A toothed belt that moves a robot's forks turns round an idler pulley. The pulley hangs below a steel block, and this part carries it.

- Datum: the block's underside. The block is 20 mm high and has a 15 mm reamed hole right through.
- The block lies on an 8 mm steel plate. The axle passes through it in a slot 15.6 mm wide, which runs along the belt.
- The pulley runs on two 6002 ball bearings, bore 15 mm, that lie 11.8 to 29.8 mm below the datum.
- The belt's middle is 20.8 mm below. At worst it pulls sideways with 2.8 kN.
- Nothing may reach lower than 32.8 mm below, because cables pass there.
- Above the block there is 10 mm of room.
- The pulley must come off for a belt change without a press.
- 200 a year, dry indoor use.

The pulley hangs, so the axle needs a support beneath the bearings and a hold on top of the block. I make it a headed pin, put in from below and kept by an E-clip above. Both come off by hand tools.

The shank is 14.97 mm, a sliding fit in bearings and block. At the block's underside the belt bends it with 2800 x 20.8 = 58 N m. Over 329 mm³ that is 177 MPa, which 16MnCr5 carries. It is turned, case hardened and ground, so the sliding surfaces resist wear.

The head is 20 mm wide, to bear on the inner ring only. At 2 mm high it ends 31.8 mm below the datum, 1 mm inside the limit.

From head to clip groove the pin measures 49.8 mm: the 20 mm block plus 29.8 mm down to the lower bearing. The groove is 12 mm in diameter, for a DIN 6799 clip.

The model, in CadQuery:

```python
"""Idler axle. Carries the idler on its head, and hangs by an E-clip in the tensioner, the steel block.
Drawn upside down, head up: z = 0, under the head, lies 29.8 mm below the block's underside, and +z points down."""

import cadquery as cq

PLATE = 8
SPINE_Z = 68
SPINE_IN = SPINE_Z + PLATE
PULLEY_Z = 43.2
TENSIONER = (60, 46, 20)
IDLER_D = 15
IDLER_RECESS = 3
PIN_D = 16
PIN_PLAY = 0.03
PIN_HEAD = 2
CLIP_GROOVE = 12
CLIP_W = 1.3
PIN_END = 2.5


def half_section(profile):
    """The sketch of a turned piece, from (diameter, z) points."""
    return cq.Workplane("XZ").polyline([(d / 2, z) for d, z in profile]).close()


IDLER_PIN = (20, PIN_HEAD, SPINE_IN + TENSIONER[2] - PULLEY_Z - IDLER_RECESS)


def pin_profile(head, head_h, grip, clip=True, d=PIN_D - PIN_PLAY):
    """A headed pin, z = 0 under the head; the groove takes an E-clip DIN 6799-12."""
    groove = grip + CLIP_W + 0.05
    end = groove + PIN_END if clip else grip
    neck = [(d, -grip), (CLIP_GROOVE, -grip), (CLIP_GROOVE, -groove), (d, -groove)] if clip else []
    return [(0, head_h), (head - 1, head_h), (head, head_h - 0.5), (head, 0), (d, 0), *neck, (d, 0.5 - end), (d - 1, -end), (0, -end)]


result = half_section(pin_profile(*IDLER_PIN, d=IDLER_D - PIN_PLAY)).revolve(360, (0, 0, 0), (0, 1, 0))
```
